One bracket is to hold everything at the tail of a racing drone, between two guard plates 29 mm apart inside and 7 mm thick. Datum: craft centre at deck level, x forward, h up.

It carries:
- a video transmitter, 24 mm square, on four 2.2 mm tapping screws, 20 mm square, centred at x = -50, with its underside at h = 19.6;
- a receiver 18 by 11 by 3.2 mm, beneath it;
- an antenna jack, 6.35 mm thread with an 8 mm hexagon, facing back, which must not turn;
- the battery plug on the deck at x = -65, facing back. Its cap is 8 long, 17.6 wide and 9.2 high, its body 15.6 wide. Allow 60 N of pull;
- the rear end of a light board 24 mm wide and 1.6 mm thick, at x = -69, with its underside at h = 31.7, rising 1 degree forward.

Each guard plate has an opening 17.4 by 11 mm centred at (-46.6, 15.8). A 7 mm tie crosses at (-64, 27.8). Keep clear of a capacitor 10 mm across, which lies along the centre line at h = 14 with its rear end at x = -42.5, in a saddle 12.8 mm wide, and of the motor sockets at x = -45 and their leads, which stay below h = 10. We need 300 a year and will not pay for a mould.

So many seats in one body suit printing, and I use PETG. It prints standing on its rear wall; only the side tabs take support.

The holder is lowered over the battery plug, which sits in a pocket open to the deck. Its cap is trapped between a step behind and a taper in front. The step overlaps the cap by 0.8 mm on each side over at least 8 mm of height, so 60 N presses at under 5 MPa. Tabs in the guard plates and a 7.4 mm bore round the tie pass the pull on.

The jack sits in the 5 mm rear wall, tilted 6 degrees up, with a hexagonal recess that stops it turning. A channel 15 mm wide takes the receiver. The ledges on both sides carry the transmitter, with 1.7 mm pilot holes 6.5 mm deep. A bevelled slot holds the light board.

The model, in CadQuery:

```python
"""Antenna holder. Carries the antenna jack, both radios, the battery plug and the light board's tail."""

from math import cos, radians, sin
import cadquery as cq

CAGE_IN, SIDE_T = 14.5, 7
CAGE_OUT = CAGE_IN + SIDE_T
ROOF_SLOPE = 1.06
CORNER_R = 2.2
REAR_KEY = (-46.6, 15.8, 17.4, 11)
SPACERS = [(26, 28), (-64, 27.8)]
SPACER_D = 7
PRINT_FIT, LEAD_IN = 0.2, 0.5
PRINT_HALF = CAGE_IN - 0.1
HOLDER_REAR, HOLDER_FRONT, HOLDER_WALL, HOLDER_SILL, HOLDER_CHANNEL, CHEEK_T = -73, -37, 5, 10.4, 15, 2
CLIP_FRONT, CLIP_EDGE, CLIP_TOP = -66, -3.7, 35.2
SMA_H, SMA_TILT, SMA_D, SMA_FLATS = 22.6, 6, 6.35, 8  # SMA bulkhead jack, 1/4-36
SMA_PANEL = 3
VTX_AT = (-50, 19.6)
VTX_PITCH = 20
RX_AT, RX_SIZE = (-57, 12), (18, 11, 3.2)
XT60_X = -65
XT60_CAP = (8, 17.6, 9.2)
XT60_BODY = (14, 15.6, 8.1)
BOARD_T = 1.6
LIGHT_X, LIGHT_W, LIGHT_H = (-69, 25.5), 24, 33
SMA_AXIS = cq.Plane(
    origin=(HOLDER_REAR + 0.6, 0, SMA_H),
    xDir=(0, 1, 0),
    normal=(-cos(radians(SMA_TILT)), 0, sin(radians(SMA_TILT))),
)


def tab(key):
    x, h, length, depth = key
    return (
        cq.Workplane("XY")
        .box(length - 2 * PRINT_FIT, 2 * (CAGE_OUT - 0.2), depth - 2 * PRINT_FIT)
        .edges("|Y").fillet(CORNER_R)
        .faces("<Y or >Y").edges().chamfer(LEAD_IN)
        .translate((x, 0, h))
    )


def light_slot(floor, mouth, way):
    """For the light board, from its floor out toward way; the upper lip is bevelled at the mouth."""
    high, out = BOARD_T + 1.5 * PRINT_FIT, mouth + way * 30
    profile = [(floor, 0), (out, 0), (out, high + LEAD_IN), (mouth, high + LEAD_IN), (mouth - way * 2 * LEAD_IN, high), (floor, high)]
    half = LIGHT_W / 2 + PRINT_FIT
    return (
        cq.Workplane("XZ")
        .polyline(profile).close()
        .extrude(half, both=True)
        .rotate((0, 0, 0), (0, 1, 0), -ROOF_SLOPE)
        .translate((0, 0, LIGHT_H))
    )


inner, cheek, top = HOLDER_REAR + HOLDER_WALL, PRINT_HALF - CHEEK_T, LIGHT_H - 1.3
garage = XT60_X + XT60_CAP[0] / 2 + 3
outline = [(HOLDER_REAR, 0), (garage, 0), (garage, HOLDER_SILL), (HOLDER_FRONT, HOLDER_SILL), (HOLDER_FRONT, VTX_AT[1] + 2),
           (HOLDER_FRONT - 6, top), (HOLDER_REAR, top)]
boss = cq.Workplane("XZ").center(*SPACERS[1]).circle(SPACER_D / 2 + 1.8).extrude(PRINT_HALF, both=True)
holder = (
    cq.Workplane("XZ")
    .polyline(outline).close()
    .extrude(PRINT_HALF, both=True)
    .union(boss)
    .union(tab(REAR_KEY))
)

# the channel, and the room over the transmitter's ledges
low_side = (False, True, False)
holder = (
    holder
    .cut(cq.Workplane("XY", origin=(inner, 0, RX_AT[1])).box(40, HOLDER_CHANNEL, 30, centered=low_side))
    .cut(cq.Workplane("XY", origin=(inner, 0, VTX_AT[1])).box(40, 2 * cheek, 30, centered=low_side))
    .cut(cq.Workplane("XY", origin=(RX_AT[0] + RX_SIZE[0] / 2 + 1, 0, 0)).box(20, HOLDER_CHANNEL, RX_AT[1], centered=low_side))
)

# the shelf under the light board
shelf = cq.Workplane("XY", origin=(inner, 0, top - 2)).box(1.5, 2 * cheek, 2, centered=low_side)
clip = cq.Workplane("XY", origin=(HOLDER_REAR, CLIP_EDGE, top)).box(
    CLIP_FRONT - HOLDER_REAR, PRINT_HALF - CLIP_EDGE, CLIP_TOP - top, centered=False
)
spacer = (
    cq.Workplane("XZ", origin=(0, CAGE_IN, 0))
    .center(*SPACERS[1])
    .circle(SPACER_D / 2 + PRINT_FIT)
    .extrude(2 * CAGE_IN)
)
holder = (
    holder
    .union(shelf)
    .union(clip)
    .cut(light_slot(LIGHT_X[0] - PRINT_FIT, CLIP_FRONT, 1))
    .cut(spacer)
)

# the plug's cap is trapped between a step behind, a taper in front and the deck below
x, y = XT60_CAP[0] / 2 + PRINT_FIT, XT60_CAP[1] / 2 + PRINT_FIT
cap = (
    cq.Workplane("XY", origin=(XT60_X, 0, 0))
    .polyline([(-x, -y), (x, -y), (x + 3, 2.5 - y), (x + 3, y - 2.5), (x, y), (-x, y)]).close()
    .extrude(XT60_CAP[2] + PRINT_FIT)
)
body = (
    cq.Workplane("XY", origin=(XT60_X - x, 0, 0))
    .rect(2 * x, XT60_BODY[1] + 2 * PRINT_FIT)
    .extrude(XT60_CAP[2] + PRINT_FIT)
)
mouth = cq.selectors.BoxSelector((HOLDER_REAR + 0.1, -cheek, -0.1), (garage - 0.1, cheek, 0.1))
holder = holder.cut(cap.union(body)).edges(mouth).chamfer(2 * LEAD_IN)

holder = (
    holder
    .cut(cq.Workplane(SMA_AXIS).circle(SMA_D / 2 + PRINT_FIT).extrude(5, both=True))
    .cut(cq.Workplane(SMA_AXIS).circle(5.2).extrude(3))
)
# keeps the jack from turning with the antenna
flats = (
    cq.Workplane(SMA_AXIS)
    .polygon(6, (SMA_FLATS + 2 * PRINT_FIT) / cos(radians(30)))
    .extrude(-2)
    .translate(SMA_AXIS.zDir * -SMA_PANEL)
)
screws = (
    cq.Workplane("XY", origin=(VTX_AT[0], 0, VTX_AT[1]))
    .rarray(VTX_PITCH, VTX_PITCH, 2, 2)
    .circle(0.85)
    .extrude(-6.5)
)
holder = holder.cut(flats).cut(screws)

# the tapered recess in each tab
recess = (
    cq.Workplane("XZ", origin=(REAR_KEY[0], 0, REAR_KEY[1]))
    .workplane(offset=CAGE_OUT - 4)
    .polyline([(-5.4, -2.4), (5.4, -2.4), (2.4, 2.4), (-2.4, 2.4)]).close()
    .workplane(offset=4 - 0.1)
    .polyline([(-7, -3.6), (7, -3.6), (3.6, 3.6), (-3.6, 3.6)]).close()
    .loft()
)
holder = holder.cut(recess).cut(recess.mirror("XZ"))

result = holder
```
